A robot arm stands on this foot, which also takes in its supply. From the mounting plate's face: the plate has four M8 threads on a 132 mm circle at 45° and two 6 mm dowels on it at 90° and 270°. At 53.5 mm height comes the first joint's shoulder, with a spigot 99.98 mm (js6) across and 12 mm long that points into the foot. It has eight M4 radial threads, the first at 22.5°, 5.5 mm from the shoulder, and an 11 mm wide rubber band with a 112.2 mm bore is to cover their screws. A coil of leads below the joint needs 80 mm of clear width. An M20 x 1.5 connector, 24 mm across flats, with a 10 mm thread and an O-ring, enters from the side at 0°. The joint loads the foot with 180 N m of bending or 140 N m of twist, outdoors; 40 a year.

The joint wants a close round socket, square to the plate, so the foot is turned from 6061 tube and then drilled, milled and anodised.

- **Socket:** 100 mm JS6, 12.5 mm deep, so the joint's shoulder seats before the spigot's end. Eight countersunk holes take the radial screws. Round them the outside is turned to 114 mm over 11 mm, so the band is stretched on and lies in a step.
- **Bore 84 mm:** it clears the coil.
- **Flange 170 mm across and 30 mm thick:** the connector's hexagon is 27.7 mm over its corners, so it needs that height. A flat milled 82 mm from the axis, over the full height, gives the O-ring an even seat.
- **Connector hole:** threaded 12 mm deep, then drilled through into the bore for the leads.
- **M8 screws:** counterbored 9 mm, so the heads lie below the surface, with 21 mm clamped.
- **Face on the plate:** rain can creep between two bare faces to the leads in the bore, so the foot is bolted on over a thin, unbroken bead of neutral silicone flange sealant. The bead is laid on a 114 mm circle, inside the screws and dowels and outside two open 6 mm pin holes that the plate has on a 100 mm circle. The screws are tightened while it is wet, so the faces still meet and the socket stays square. Whenever the foot has been off, both faces are cleaned and get a new bead.

The model, in build123d:

```python
"""Arm foot."""

import math
from types import SimpleNamespace
from build123d import *

FOOT_TO_J2 = 122
SEAM_GAP = 1
FLANGE_T = 3
BOARD_T = 1.6
EDGE = 0.5
SEAL_SINK = 8
RING_T = 5
RING_HUB = 3.5
READER_GAP = 0.6
READER_T = 4.5
CHAFE_PROUD = 0.5


def joint_size(**sizes):
    """The sizes of a joint with its stations along z: the output looks to +z, the branch to +x, and their axes cross at the origin."""
    s = SimpleNamespace(**sizes)
    s.seat = s.output - FLANGE_T - s.gear_out
    s.gear_end, s.input_end = s.seat - s.gear_depth, s.seat - s.gear_input
    s.stack_end = s.input_end - 2 - s.stack
    s.wall_front = s.stack_end - s.winding - 1
    s.wall_back = s.wall_front - s.bearing[2] - 1.5
    s.brake_end = s.wall_back - s.brake_l
    s.shaft_end = s.brake_end - 0.5 - RING_HUB
    s.reader_front = s.brake_end - 0.5 - RING_T - READER_GAP
    s.reader_end = s.reader_front - READER_T
    s.reader_screws = s.wall_back + 5 - s.brake_screw
    s.tube_end = s.reader_end - READER_GAP - RING_T
    s.seal_seat = s.output - SEAM_GAP - SEAL_SINK
    s.notch_r = s.brake_d / 2 + 6
    s.board = s.wall_back - s.posts[0]
    s.post_end = s.board - BOARD_T - s.posts[1]
    s.rebate_d = s.branch_d - 2
    s.coil_room = s.floor - FLANGE_T + s.screw + CHAFE_PROUD, s.branch - s.way_x
    return s


LARGE = joint_size(name="Large", d=120, output=68.5, branch=72, branch_d=116, blend=4, rim=-56, cap_end=-81, cap_r=12, land=11, band_t=3,
                   spigot_d=100, spigot_l=12, spigot_bore=84, floor=5, screw=4, radial=8, radial_l=16, flange_l=16, output_l=10, seal=(100, 112),
                   gear_d=110, gear_t=9, gear_pcd=102, gear_body=90, gear_depth=27.5, gear_out=21, gear_input=33.5, gear_bore=29,
                   out_d=76, out_pcd=57, in_d=42, in_pcd=35.5, in_l=20,
                   stator_d=85, stack=23, winding=5.5, stator_rim=2.2, gap_d=63, rotor_bore=51, bearing=(30, 37, 4), shaft_bore=24, flats=28,
                   brake_d=70, brake_l=16, brake_pcd=62, brake_screw=30, ring_turn=0, tube=(22, 2), tube_bearing=(20, 27, 4),
                   room_d=110, post_pcd=96, posts=(35, 10), board_d=106, way_d=80, way_z=-8, way_x=48, window_d=18, window_x=46, can_way=(51, -10),
                   lead=4, lead_r=39.5, lead_hole_r=36.5, core=4.2, plug=SimpleNamespace(pitch=7.2, axis=4.2, length=18.5),  # 6 mm2 on XT60 plugs
                   coil=[(16, 150), (31, 180), (26.5, 660)], coil_start=(10, -1), lanes={1: 0, -1: 4.6, 0: -3.6},
                   tails={1: [(42, -22, -36), (50.4, 3, -30)], -1: [(34, -22, -35), (50.4, 8, -35)], 0: [(47, -16, -30)]},
                   notch_angle=42, bus_notch=(27, 12, 33), motor_notch=(-14, -38),
                   sockets={"shaft bus": (0, 41), "branch bus": (38, -13), "wrist bus": (20.5, 0), "motor": (6.5, -42), "brake": (21, 14), "encoder": (13, 18),
                            "shaft CAN": (16.5, -11.5), "branch CAN": (21, 26)})
ARM_FOOT_D, ARM_FOOT_T, ARM_FOOT_H, ARM_FOOT_PCD, ARM_FOOT_SINK = 170, 30, FOOT_TO_J2 - LARGE.output, 132, 9
PLUG_THREAD = 20
PLUG_SEAT_X = 82
FOOT_DOWEL = 6
PITCH = {3: 0.5, 4: 0.7, 5: 0.8, 6: 1, 8: 1.25, 10: 1.5, 12: 1, 20: 1.5}
CLEAR = {3: 3.4, 4: 4.5, 5: 5.5, 6: 6.6, 8: 9, 10: 11}
SINK = 2.24  # ISO 10642 head over its thread
UP, DOWN = (Align.CENTER, Align.CENTER, Align.MIN), (Align.CENTER, Align.CENTER, Align.MAX)


def core(d):
    """The tap drill of a thread."""
    return round(d - PITCH[d] + 0.001, 1)


def bore(d, depth):
    Cylinder(d / 2, depth, align=DOWN, mode=Mode.SUBTRACT)


def polar(r, angle, z=0):
    return (r * math.cos(math.radians(angle)), r * math.sin(math.radians(angle)), z)


def ring_of(pcd, count, z=0, start=0):
    return [Pos(polar(pcd / 2, start + 360 * k / count, z)) for k in range(count)]


def radials(s, d, z):
    """Where the radial screws of a joint's coupling enter a round of diameter d."""
    return [Rot(0, 0, (k + 0.5) * 360 / s.radial) * Pos(d / 2, 0, z) * Rot(0, 90, 0) for k in range(s.radial)]


def broken(points, edge=EDGE):
    """A half section (r, z), counter-clockwise, with its square outer corners chamfered."""
    out = []
    for a, b, c in zip(points[-1:] + points[:-1], points, points[1:] + points[:1]):
        u, v = Vector(b) - Vector(a), Vector(c) - Vector(b)
        if b[0] > 0 and u.normalized().cross(v.normalized()).Z > 0.99:
            size = min(edge, 0.4 * u.length, 0.4 * v.length)
            out += [tuple(Vector(b) - u.normalized() * size)[:2], tuple(Vector(b) + v.normalized() * size)[:2]]
        else:
            out.append(b)
    return out


def half_section(points):
    with BuildSketch(Plane.XZ) as sketch:
        Polygon(*points, align=None)
    return sketch.sketch


def annulus(outer, inner, low, high):
    return half_section([(inner / 2, low), (outer / 2, low), (outer / 2, high), (inner / 2, high)])


def socket_cut(s):
    """What a coupling's female half loses, below z = 0: the bore, the rebate for the band and the countersunk holes."""
    with BuildPart() as cut:
        r, deep = s.spigot_d / 2, s.spigot_l + 0.5
        revolve(half_section([(0, -deep), (r, -deep), (r, -EDGE), (r + EDGE, 0), (0, 0)]), Axis.Z)
        revolve(annulus(s.rebate_d + 60, s.rebate_d, -s.land, 0), Axis.Z)
        with Locations(*radials(s, s.rebate_d, -s.land / 2)):
            Cylinder(CLEAR[s.screw] / 2, 10, align=DOWN)
        with Locations(*[place * Pos(0, 0, 1) for place in radials(s, s.rebate_d, -s.land / 2)]):
            Cone(1, SINK * s.screw / 2 + 1, SINK * s.screw / 2, align=DOWN)
    return cut.part


def arm_foot_section():
    s, top = LARGE, ARM_FOOT_H
    return broken([(s.spigot_bore / 2, 0), (ARM_FOOT_D / 2, 0), (ARM_FOOT_D / 2, ARM_FOOT_T - 3), (ARM_FOOT_D / 2 - 3, ARM_FOOT_T), (s.branch_d / 2, ARM_FOOT_T),
                   (s.branch_d / 2, top - s.land), (s.rebate_d / 2, top - s.land), (s.rebate_d / 2, top), (s.spigot_d / 2, top),
                   (s.spigot_d / 2, top - s.spigot_l - 0.5), (s.spigot_bore / 2, top - s.spigot_l - 0.5)])


PLUG_PLACE = Pos(PLUG_SEAT_X, 0, ARM_FOOT_T / 2) * Rot(0, 90, 0)

with BuildPart() as foot:
    revolve(half_section(arm_foot_section()), Axis.Z)  # its face z = 0 is sealed to the plate by a bead of silicone on 114
    with Locations((0, 0, ARM_FOOT_H)):
        add(socket_cut(LARGE), mode=Mode.SUBTRACT)
    with Locations(*ring_of(ARM_FOOT_PCD, 4, ARM_FOOT_T, 45)):  # four M8 on 132
        bore(CLEAR[8], ARM_FOOT_T)
        bore(14, ARM_FOOT_SINK)
    with Locations(*ring_of(ARM_FOOT_PCD, 2, ARM_FOOT_T, 90)):
        bore(FOOT_DOWEL + 0.03, ARM_FOOT_T)
    with Locations(PLUG_PLACE):
        Box(2 * ARM_FOOT_T, 2 * ARM_FOOT_T, 5, align=UP, mode=Mode.SUBTRACT)
        bore(PLUG_THREAD, 12)
        bore(core(PLUG_THREAD), PLUG_SEAT_X - 30)

result = foot.part
```
